Each socket of a power strip needs a visible face with the pin holes, which also closes the box of a sliding safety shutter. Datum: earth pin axis; z = 0 at the top of the box walls.

- Live pins of 4 to 4.8 mm at 19 mm spacing and 5 mm at 26 mm; earth pin up to 5 mm midway.
- Box inside: x ±18.5, y −3 to 13, with a bay x ±7.15 reaching to y = −13.7. Its walls are 1.4 mm thick.
- A tube 7.8 mm square, with a 5.7 mm bore for the earth pin, stands in the box on the datum axis, its top at z = 0. The shutter's spring, 4 mm across, lies in front of it with its top at z = −0.9.
- The shutter's top is at z = −0.9. It must stay down at the middle, while its ends, behind y = 0, may rise to z = 1.1.
- A deck's underside is at z = −9.9, with slots 4.4 mm wide centred on y = 2.5, from x = ±19.9 outward.
- A cover 1.7 mm thick lies at z = 1.1, with a round-ended opening of 34.2 × 8 mm.
- The next socket is 44 mm away.
- A plug pushes with 50 N; V-0 and 125 °C ball pressure.
- 1,200,000 a year.

Face and lid are one moulding in PC V0, so a plug's push passes directly to the box walls and the earth pin's tube, and the cover traps the lid in place.

The lid is 1.1 mm thick and fills the gap under the cover. The face stands 1.7 mm higher, flush with the cover, and is 33.8 × 7.6 mm, with 0.2 mm of play all round. The holes are 5.5 mm. The 19 and 26 mm positions lie only 3.5 mm apart, so each pair merges into a figure-of-eight with a 4.8 mm waist.

Windows in the lid let the shutter's ends rise. A rib 1.2 mm wide reaches down to 0.3 mm above the shutter and keeps its middle down.

Two hooks, 4 mm wide, run down outside the box and catch under the deck. They only hold the lid until the cover is on. Small windows above the barbs let the mould form them without slides.

CAD program (CadQuery, mm):

```python
"""Socket insert. The socket's face, and the lid of its shutter's box.

The top of the box walls, z = 0 in the brief, lies at z = 25.2 here.
"""

import math
import cadquery as cq

RIB_DRAFT = 0.5
PLAY = 0.2
BARB, BARB_LAND, BARB_LEAD = 0.5, 0.4, 1.8  # snap hooks
PITCH = 44
FLOOR = 28
WELL_WALL = 1.7
SPAN_10A = 19
SPAN_16A = 26
PIN_HOLE = 5.5
POLE_X = (SPAN_10A + SPAN_16A) / 4
FACE_L, FACE_W, WAIST = 33.8, 7.6, 4.8
BOX_WALL, CELL_WALL, BOX_TOP, LID_L, LID_T = 1.2, 1.4, FLOOR - WELL_WALL, PITCH - 0.5, 1.1
LID_Z = BOX_TOP - LID_T
SHUTTER_L, SHUTTER_FRONT, SHUTTER_BACK, SHUTTER_H, SHUTTER_TRAVEL, SHUTTER_PLAY = 36, -3, 7.2, 5.3, 5.8, 0.5
TIP_ROOM, TIP_DROP = 2, 2.2  # over and under the shutter's ends: it tips up to 7 degrees
SHUTTER_Z = BOX_TOP - TIP_ROOM - SHUTTER_H
FRAME_W = 13
FRAME_WINDOW = 9
RAIL_W = 1.2
RAIL_PLAY = 0.15
TUBE_W = 7.8
SPRING_L = 8.4
SPRING_Y = -TUBE_W / 2 - SPRING_L
FRAME_FRONT, BOX_BACK, BOX_END = SPRING_Y - BOX_WALL, SHUTTER_BACK + SHUTTER_TRAVEL, SHUTTER_L / 2 + SHUTTER_PLAY
LEG_X, LEG_Y, LEG_W, LEG_WINDOW = BOX_END + CELL_WALL + PLAY, 2.5, 4, 2.6  # the insert's hooks
DECK = 1.5
DECK_TOP = SHUTTER_Z - TIP_DROP
DECK_Z = DECK_TOP - DECK


def level(z):
    return cq.Workplane("XY", origin=(0, 0, z))


def slope(angle):
    return math.tan(math.radians(angle))


def hook(width, thick, length, barb=BARB):
    """A snap hook that hangs from z = 0 beyond y = 0; its barb points to -y."""
    lean, end = length * slope(RIB_DRAFT), length + BARB_LEAD
    profile = (
        cq.Workplane("YZ")
        .polyline([(0, 0), (-lean, -length), (-barb, -length), (-barb, -length - BARB_LAND), (PLAY, -end), (2 * thick, -end), (2 * thick, 0)])
        .close()
        .extrude(width, both=True)
    )
    return (
        cq.Workplane("YX")
        .center(-barb / 2, 0)
        .rect(2 * thick + barb, width)
        .extrude(end, taper=RIB_DRAFT)
        .intersect(profile)
    )


def box_plan(grow):
    """The room in which a shutter slides: its ramps, and its frame in front of them."""
    plan = cq.Sketch()
    for half, front in ((BOX_END, SHUTTER_FRONT), (FRAME_W / 2 + SHUTTER_PLAY + RAIL_PLAY, FRAME_FRONT - PLAY)):
        plan = plan.push([(0, (front + BOX_BACK) / 2)]).rect(2 * (half + grow), BOX_BACK - front + 2 * grow).reset()
    return plan.clean()


window = BOX_END - FRAME_WINDOW / 2 - BOX_WALL
lid = (
    level(LID_Z)
    .center(0, (SHUTTER_FRONT + BOX_BACK) / 2)
    .rect(LID_L, BOX_BACK - SHUTTER_FRONT + 2 * BOX_WALL)
    .extrude(LID_T)
)
# windows into which the shutter's ends rise
end_windows = (
    level(LID_Z)
    .pushPoints([(side * (BOX_END - window / 2), BOX_BACK / 2) for side in (-1, 1)])
    .rect(window, BOX_BACK)
    .extrude(LID_T)
)
# the barbs are moulded through these
leg_windows = (
    level(LID_Z)
    .pushPoints([(side * (LEG_X - LEG_WINDOW / 2), LEG_Y) for side in (-1, 1)])
    .rect(LEG_WINDOW, LEG_W + 2 * PLAY)
    .extrude(LID_T)
)
insert = level(LID_Z).placeSketch(box_plan(BOX_WALL)).extrude(LID_T).union(lid).cut(end_windows).cut(leg_windows)

# rib that keeps shutter and spring down
rib_start, rib_end = TUBE_W / 2 + SHUTTER_PLAY, BOX_BACK - SHUTTER_PLAY
rib = (
    level(LID_Z)
    .pushPoints([(0, side * (rib_start + rib_end) / 2) for side in (-1, 1)])
    .rect(RAIL_W, rib_end - rib_start)
    .extrude(SHUTTER_Z + SHUTTER_H + 1.5 * PLAY - LID_Z)
)
insert = insert.union(rib)

# hooks that catch under the deck
leg = (
    hook(LEG_W, BOX_WALL, LID_Z - DECK_Z, BARB + PLAY)
    .rotate((0, 0, 0), (0, 0, 1), -90)
    .translate((LEG_X, LEG_Y, LID_Z))
)
insert = insert.union(leg).union(leg.mirror("YZ"))

face = level(BOX_TOP).slot2D(FACE_L, FACE_W).extrude(FLOOR - BOX_TOP)
insert = insert.union(face)

# each pole's two pin holes run together through a waist
pin_x = (SPAN_16A - SPAN_10A) / 4
waist_x = pin_x - math.sqrt((PIN_HOLE / 2) ** 2 - (WAIST / 2) ** 2)
pole = (
    level(LID_Z)
    .center(POLE_X, 0)
    .moveTo(-waist_x, -WAIST / 2)
    .lineTo(waist_x, -WAIST / 2)
    .threePointArc((pin_x + PIN_HOLE / 2, 0), (waist_x, WAIST / 2))
    .lineTo(-waist_x, WAIST / 2)
    .threePointArc((-pin_x - PIN_HOLE / 2, 0), (-waist_x, -WAIST / 2))
    .close()
    .extrude(FLOOR - LID_Z, taper=RIB_DRAFT)
)
earth = level(LID_Z).circle(PIN_HOLE / 2).extrude(FLOOR - LID_Z, taper=RIB_DRAFT)
insert = insert.cut(pole).cut(pole.mirror("YZ")).cut(earth)

result = insert
```
